- Links one finger of a robot gripper to its slide carriage and its drive rack.
- Datum: x outward from the finger's gripping face, y from the rail's centre, z from the tool's mounting face.
- Carriage: 20 mm wide, top at z 48.92, M3 threads 3 mm deep at x 10 and 20, y ±7.5.
- Own rack: top at z 35, y 9 to 14.5, with 2.4 mm holes at x 12 and 21, y 12.3. It must be held parallel. The other finger's rack passes at y −9 to −14.5, same height.
- Plastic finger: legs 32.3 mm apart inside, 2.7 mm holes at x 8.5, z 38.5 and 46.5. Behind a 4 mm front wall it has a pocket, open at the back, from x 5.5, 28 mm wide, up to z 73.
- The rack's end at x 24 is the opening stop; stay inside it.
- Load: up to 30 N outward at z 116.
- 400 a year.

A grip of 30 N at z 116 would bend a plastic finger at its root, so the jaw reaches up into it. I mill the jaw from 6061 in one piece: a bridge over the carriage, two legs and a tang.

The bridge is 3.5 mm thick and takes four M3x6 screws. The legs are 5.6 and 6 mm thick and 32 mm apart outside, 0.15 mm a side inside the finger. Each has two M2.5 threads for it.

On the +y side the rack lies under the leg, on two M2 threads, against a shoulder 2 mm deep that sets it parallel. The other leg ends 0.6 mm above the passing rack. The body ends at x 23.7, so the rack meets the stop first.

The tang stands behind the finger's front wall, up to z 72. Its 8.4 mm width clears the carriage screws' heads. If it took the whole grip, its 6 mm thick root would see 30 × 63.6 / 50.4 = 38 MPa.

The part in CadQuery (millimetres):

```python
"""Jaw."""

import cadquery as cq

PLATE_T = 3.42
PLAY = 0.4
LEAD_IN = 0.4
PITCH = {2: 0.4, 2.5: 0.45, 3: 0.5, 4: 0.7, 6: 1}
CLEAR = {2: 2.4, 2.5: 2.9, 3: 3.4, 4: 4.5, 6: 6.6}
RACK_Z = 29.5
RACK_H = 5.5
RACK_BACK = 14.5
RACK_SCREWS = (12, 21)
RACK_SCREW_Y = 12.3
RAIL_BAR = (150, 10, PLATE_T)
RAIL_BAR_Z = 35.5
CARRIAGE, CARRIAGE_HOLES, CARRIAGE_X = (28.9, 20, 10), (10, 15), 15  # bears 7.4 N m of pitch, where the hardest grip asks 2.5
RAIL_Z = RAIL_BAR_Z + RAIL_BAR[2]
JAW_X, JAW_HALF, JAW_T, JAW_Z = (1.5, 23.7), 16, 3.5, RAIL_Z + CARRIAGE[2]
JAW_INNER = (-CARRIAGE[1] / 2 - PLAY, CARRIAGE[1] / 2)  # the leg on the rack's side lies against the carriage
JAW_LIP, JAW_PASS = 2, 0.6  # the shoulder behind its own rack, and the gap over the other
PAD_T = 1.5
FINGER_T = 14
FINGER_SCREWS = [(PAD_T + FINGER_T / 2, z) for z in (38.5, 46.5)]
FINGER_WALL = 4
FINGER_POCKET = (14, 73)
TANG_X, TANG_HALF, TANG_END = (PAD_T + FINGER_WALL, 11.5), 4.2, FINGER_POCKET[1] - 1  # the jaw's tang stands in that pocket and takes the grip's moment
JAW_TOP, JAW_END = RACK_Z + RACK_H, JAW_Z + JAW_T


def tapped_hole(d, depth):
    """A blind threaded hole going up from the origin, with its core drilled three pitches deeper."""
    core, end = (d - PITCH[d]) / 2, depth + 3 * PITCH[d]
    return (
        cq.Workplane("XZ")
        .polyline([(0, 0), (d / 2, 0), (d / 2, depth), (core, depth), (core, end), (0, end + 0.6 * core)])
        .close()
        .revolve(360, (0, 0, 0), (0, 1, 0))
    )


# Plate and both legs, as one profile in y, z
jaw = (
    cq.Workplane("YZ", origin=(JAW_X[0], 0, 0))
    .polyline([
        (JAW_HALF, JAW_TOP - JAW_LIP),
        (JAW_HALF, JAW_END),
        (-JAW_HALF, JAW_END),
        (-JAW_HALF, JAW_TOP + JAW_PASS),
        (JAW_INNER[0], JAW_TOP + JAW_PASS),
        (JAW_INNER[0], JAW_Z),
        (JAW_INNER[1], JAW_Z),
        (JAW_INNER[1], JAW_TOP),
        (RACK_BACK, JAW_TOP),
        (RACK_BACK, JAW_TOP - JAW_LIP),
    ])
    .close()
    .extrude(JAW_X[1] - JAW_X[0])
)

# Tang
tang = (
    cq.Workplane("XY", origin=(sum(TANG_X) / 2, 0, JAW_END))
    .rect(TANG_X[1] - TANG_X[0], 2 * TANG_HALF)
    .extrude(TANG_END - JAW_END)
    .faces(">Z")
    .edges()
    .chamfer(LEAD_IN)
)
jaw = jaw.union(tang)

# Carriage screws
jaw = jaw.cut(
    cq.Workplane("XY", origin=(CARRIAGE_X, 0, JAW_Z))
    .rarray(*CARRIAGE_HOLES, 2, 2)
    .circle(CLEAR[3] / 2)
    .extrude(JAW_T)
)

# Rack screws
for x in RACK_SCREWS:
    jaw = jaw.cut(tapped_hole(2, 6).translate((x, RACK_SCREW_Y, JAW_TOP)))

# Finger screws, through both legs
jaw = jaw.cut(
    cq.Workplane("XZ")
    .pushPoints(FINGER_SCREWS)
    .circle(2.5 / 2)
    .extrude(JAW_HALF, both=True)
)

result = jaw
```
